The rotor opens a CO2 valve once a turn, for about a quarter of the turn. Three a year. Datum: the outlet's axis, z positive toward the cartridge.

- A PTFE seat, 4.15 mm across with a 1.5 mm bore, 3.5 mm off the rotor's axis, is pressed onto it at z -0.8 with 70 N (97 N on proof). While the valve is shut, the gas in the bore presses on the rotor too, at 58 bar (80 bar on proof).
- The chamber is 12 mm across, from z 0 to -4.6. Gas leaves it sideways through a 7 mm outlet.
- Two 686 bearings (6 x 13 x 5) fill z -4.6 to -14.6.
- Then comes a 6 mm bore to z -22, sealed at -18.5 by a 4 x 1 O-ring.
- A printed gear drives the rotor from z -24 to -31. It must fit one way only, as it times the valve: its socket is cut for a flat that faces the same way as the middle of the rotor's opening. It is held by an M3 screw on the axis.

Keep cold gas away from the bearings. Speeds reach about 450 rpm.

PTFE needs a smooth, hard partner that doesn't rust in damp, cold gas, so I turn the rotor from stainless 303 and grind its face and journal.

The face is a disc 11 mm across and 1.2 mm thick. A curved slot, 1.5 mm wide, runs through it over 42° on the seat's radius. The widths of slot and bore add 49°, so the valve is open for 91°. Behind the disc a 5 mm neck lets the gas out sideways, and a second disc, 0.7 mm thick, keeps the jet off the bearings. Some gas still gets to them through the 0.5 mm gap round this disc, but it can't stream through them, as the O-ring closes the far end. So the part as drawn misses the need to keep cold gas away from them. The O-ring must move ahead of the bearings, onto the 7.6 mm shoulder, made 3 mm longer, and run in a ring sealed into the body. The bearings then sit 3 mm further back, and the gland and its thread get shorter by as much, so the gear stays where it is.

The seat pushes 1 mm outside the neck, so the disc bends. On proof the gas in the seat's bore adds 8 MPa x 1.77 mm² = 14 N to the seat's 97 N. Counting only a strip 4 mm wide, that is 111 x 1 / (4 x 1.2² / 6) = 116 MPa, which stainless 303 bears. A 7.6 mm shoulder passes the thrust to the inner rings.

The stem is 5.9 mm, with a groove for the O-ring. Its end has one flat, 2.3 mm from the axis, so the gear fits only one way, and an M3 thread.

CAD program (OpenSCAD, mm):

```openscad
// Valve rotor. The slot and the peg's flat both face +X; a second disc shields the bearings from the jet.

$fn = 96;
eps = 0.01;

GEAR_W = 12;
GEAR_Y = -72;
OUTLET_Y = -36;
TRACK_R = 3.5;
GAS_D = 1.5;
PORT_ARC = 42;  // the seat's bore and the rotor's slot overlap for 91 degrees
ROTOR_FACE = -0.8;
ROTOR_D = 11;
ROTOR_NECK_D = 5;
ROTOR_NOSE_D = 7.6;
DISC_T = 1.2;
ROTOR_NECK_L = 1.6;
SHIELD_T = 0.7;
ROTOR_NOSE_L = 0.3;
ROTOR_BEARING = [6, 13, 5];  // 686 ball bearing
STEM_PLAY = 0.1;
STEM_RING_AT = -18.5;
STEM_GROOVE = [4.25, 1.4];
PEG_L = 7;
PEG_FLAT = 2.3;
PEG_FLAT_L = 7.5;
PEG_THREAD_L = 8;
PEG_DRILL_L = 9.5;
PEG_TAP_DRILL = 2.5;
PEG_SINK = 3.3;
EDGE_BREAK = 0.3;

DISC_BACK = ROTOR_FACE - DISC_T;
SHIELD_FACE = DISC_BACK - ROTOR_NECK_L;
ROTOR_SHOULDER = SHIELD_FACE - SHIELD_T - ROTOR_NOSE_L;
GLAND_FACE = ROTOR_SHOULDER - 2 * ROTOR_BEARING[2];
STEM_D = ROTOR_BEARING[0] - STEM_PLAY;
PEG_END = GEAR_Y + GEAR_W - PEG_L - OUTLET_Y;
DRILL_POINT = 0.5 / tan(59);  // length for each mm of diameter

r = ROTOR_D / 2;
journal = ROTOR_BEARING[0] / 2;
stem = STEM_D / 2;
shield_back = SHIELD_FACE - SHIELD_T;

// A groove from the outside down to the bore diameter.
module ring(bore, outside, z0, z1) {
    rotate_extrude()
        translate([bore / 2, z0])
            square([(outside - bore) / 2 + eps, z1 - z0]);
}

function polar(radius, a) = radius * [cos(a), sin(a)];

// A slot with round ends, centred on +X along an arc about the origin.
module slot_arc(radius, arc, width) {
    a = arc / 2;
    w = width / 2;
    polygon(concat(
        [for (t = [-a + 1 : 1 : a - 1]) polar(radius + w, t)],
        [for (t = [0 : 5 : 180]) polar(radius, a) + polar(w, a + t)],
        [for (t = [-a + 1 : 1 : a - 1]) polar(radius - w, -t)],
        [for (t = [0 : 5 : 180]) polar(radius, -a) + polar(w, 180 - a + t)]
    ));
}

module body() {
    rotate_extrude()
        polygon([
            [0, PEG_END],
            [stem - EDGE_BREAK, PEG_END],
            [stem, PEG_END + EDGE_BREAK],
            [stem, GLAND_FACE],
            [journal, GLAND_FACE],
            [journal, ROTOR_SHOULDER],
            [ROTOR_NOSE_D / 2, ROTOR_SHOULDER],
            [ROTOR_NOSE_D / 2, shield_back],
            [r, shield_back],
            [r, ROTOR_FACE],
            [0, ROTOR_FACE]
        ]);
}

module peg_hole() {
    translate([0, 0, PEG_END])
        rotate_extrude()
            polygon([
                [0, -eps],
                [PEG_SINK / 2 + eps, -eps],
                [1.5, PEG_SINK / 2 - 1.5],
                [1.5, PEG_THREAD_L],
                [PEG_TAP_DRILL / 2, PEG_THREAD_L],
                [PEG_TAP_DRILL / 2, PEG_DRILL_L],
                [0, PEG_DRILL_L + PEG_TAP_DRILL * DRILL_POINT]
            ]);
}

difference() {
    body();
    ring(ROTOR_NECK_D, ROTOR_D, SHIELD_FACE, DISC_BACK);
    ring(STEM_GROOVE[0], STEM_D, STEM_RING_AT - STEM_GROOVE[1] / 2, STEM_RING_AT + STEM_GROOVE[1] / 2);
    translate([0, 0, DISC_BACK - eps])
        linear_extrude(DISC_T + 2 * eps)
            slot_arc(TRACK_R, PORT_ARC, GAS_D);
    translate([PEG_FLAT, -STEM_D / 2, PEG_END - eps])
        cube([STEM_D, STEM_D, PEG_FLAT_L + eps]);
    peg_hole();
}
```
